A cart's cabinet door weighs about 5 kg, has no hinges, and must tip forward 8° and then lift off by hand. Two pins stand on the frame's front rail and enter 8 mm holes in the door's 1.5 mm lower flange, whose underside must rest 3.5 mm above the rail. Two more of the same pins lie level on the inner faces of the cabinet's front posts. There a 3 mm thick steel hook on the door, running 6 to 9 mm from the post's face, catches the pin when the door has tipped. With four to a cart, 1,200 are needed a year, for a dusty workshop.

One turned shape in S235 serves both places. A 12 mm collar, 3.5 mm high, sets the door's height and gives a broad foot to weld to the rail or post. Above it stands a 6 mm pin, 8 mm long. In the door's 8 mm hole it has 1 mm all round, so the flange can tilt without jamming.

On the posts the same lengths work for the hook. The collar ends 2.5 mm short of it, and the full 6 mm diameter runs on to 10 mm from the post, past the hook's far face at 9 mm. The last 1.5 mm is chamfered, which guides the flange's hole when the door is set back on. The pin is coated together with the welded frame.

The model, in build123d:

```python
"""Door pin."""

import math
from collections import namedtuple
from build123d import *

GAP = 0.5
DOOR_GAP = 3
DOOR_PIN_D = 6
DOOR_PIN_H = 8
DOOR_COLLAR_D = 12
Bore = namedtuple("Bore", "at along d depth thread pitch sink counter reamed through", defaults=(0, 0, 0, None, False, True))


def section(points, plane=Plane.XZ):
    with BuildSketch(plane) as sketch:
        with BuildLine():
            Polyline(*points, close=True)
        make_face()
    return sketch.sketch


def drill(holes):
    """Cuts the holes into the part that is being built."""
    for kind in dict.fromkeys(h[2:] for h in holes):
        h = Bore(None, None, *kind)
        r, core = h.d / 2, (h.d - h.pitch) / 2
        mouth = [(h.sink / 2, 0), (r, h.sink / 2 - r)] if h.sink else [(h.counter[0] / 2, 0), (h.counter[0] / 2, h.counter[1]),
                                                                       (r, h.counter[1])] if h.counter else [(r, 0)]
        floor = [(r, h.thread), (core, h.thread), (core, h.depth)] if 0 < h.thread < h.depth else [(r, h.depth)]
        cutter = Solid.revolve(section([(0, 0), *mouth, *floor, (0, h.depth)]).face(), 360, Axis.Z)
        with Locations(*[Plane(o.at, z_dir=o.along) for o in holes if o[2:] == kind]):
            add(cutter, mode=Mode.SUBTRACT)


def eased(points):
    """A half section (radius, height); a corner with a third number is chamfered by so much."""
    out = []
    for before, here, after in zip(points[-1:] + points, points, points[1:] + points[:1]):
        for other in (before, after) if len(here) > 2 else (None,):
            share = here[2] / math.dist(here[:2], other[:2]) if other else 0
            out.append(tuple(a + (b - a) * share for a, b in zip(here[:2], (other or here)[:2])))
    return out


def door_pin_profile():
    seat = DOOR_GAP + GAP
    return eased([(0, 0), (DOOR_COLLAR_D / 2, 0), (DOOR_COLLAR_D / 2, seat), (DOOR_PIN_D / 2, seat), (DOOR_PIN_D / 2, seat + DOOR_PIN_H, 1.5),
                  (0, seat + DOOR_PIN_H)])


profile = door_pin_profile()
holes = ()

with BuildPart() as piece:
    revolve(section(profile), Axis.Z)
    drill(holes)

result = piece.part
```
